In a helicopter's rotor head, hinged arms turn the swashplate along with the rotor, or hold its fixed ring still, while leaving it free to tilt and slide; this is the outer member of such an arm. At one end it swings on a 5 mm shoulder screw that leaves 8.2 mm between head and boss. At the other, the ball of a female M4 rod end must lie 50 mm from that pivot; the rod end is 22 mm long from ball to shank end. The swashplate pushes on the ball with about 30 N along the pivot's axis, reversing with each turn at 1,250 rpm. It should be light. With three in a machine, we make 900 a year.

The force runs along the pivot, so it bends the link across its thickness and tries to rock it on the screw. That calls for a thick link with a broad bearing face. I make it 8 mm thick, which leaves 0.2 mm of play under the screw's head.

Thirty newtons at 50 mm is 1.5 N m. Beside the 5 mm hole the link is 11 mm wide, so 6 mm of metal carries it: 1,500 / 64 = 23 MPa. That is low even for a load reversing 1,250 times a minute in milled 7075.

From there the link tapers to 8 mm, where the rod end's shank butts against it 28 mm from the pivot. An M4 thread 12 mm deep in that end takes a short stud.

The part in CadQuery (millimetres):

```python
"""Driver link."""

import cadquery as cq

PITCH = {3: 0.5, 4: 0.7, 5: 0.8, 6: 1.0, 8: 1.25, 10: 1.5}
TAP_DRILL = {3: 2.5, 4: 3.3, 5: 4.2, 6: 5.0, 8: 6.8, 10: 8.5}
DRIVER_LINK = 50
EYE_L = 22


def tapped(body, face, point, d, depth):
    """Blind threads, with the tap drill three pitches deeper."""
    body = body.faces(face).workplane(origin=point).hole(d, depth)
    return body.faces(face).workplane(origin=point).hole(TAP_DRILL[d], depth + 3 * PITCH[d])


end = DRIVER_LINK - EYE_L
link = (
    cq.Workplane("XY")
    .polyline([(-5.5, 5.8), (end, 4), (end, -4), (-5.5, -5.8)])
    .close()
    .extrude(4, both=True)
    .edges("|Z and <X")
    .fillet(5)
    .faces(">Z")
    .workplane(origin=(0, 0, 0))
    .hole(5)
)
link = tapped(link, ">X", (end, 0, 0), 4, 12)

result = link
```
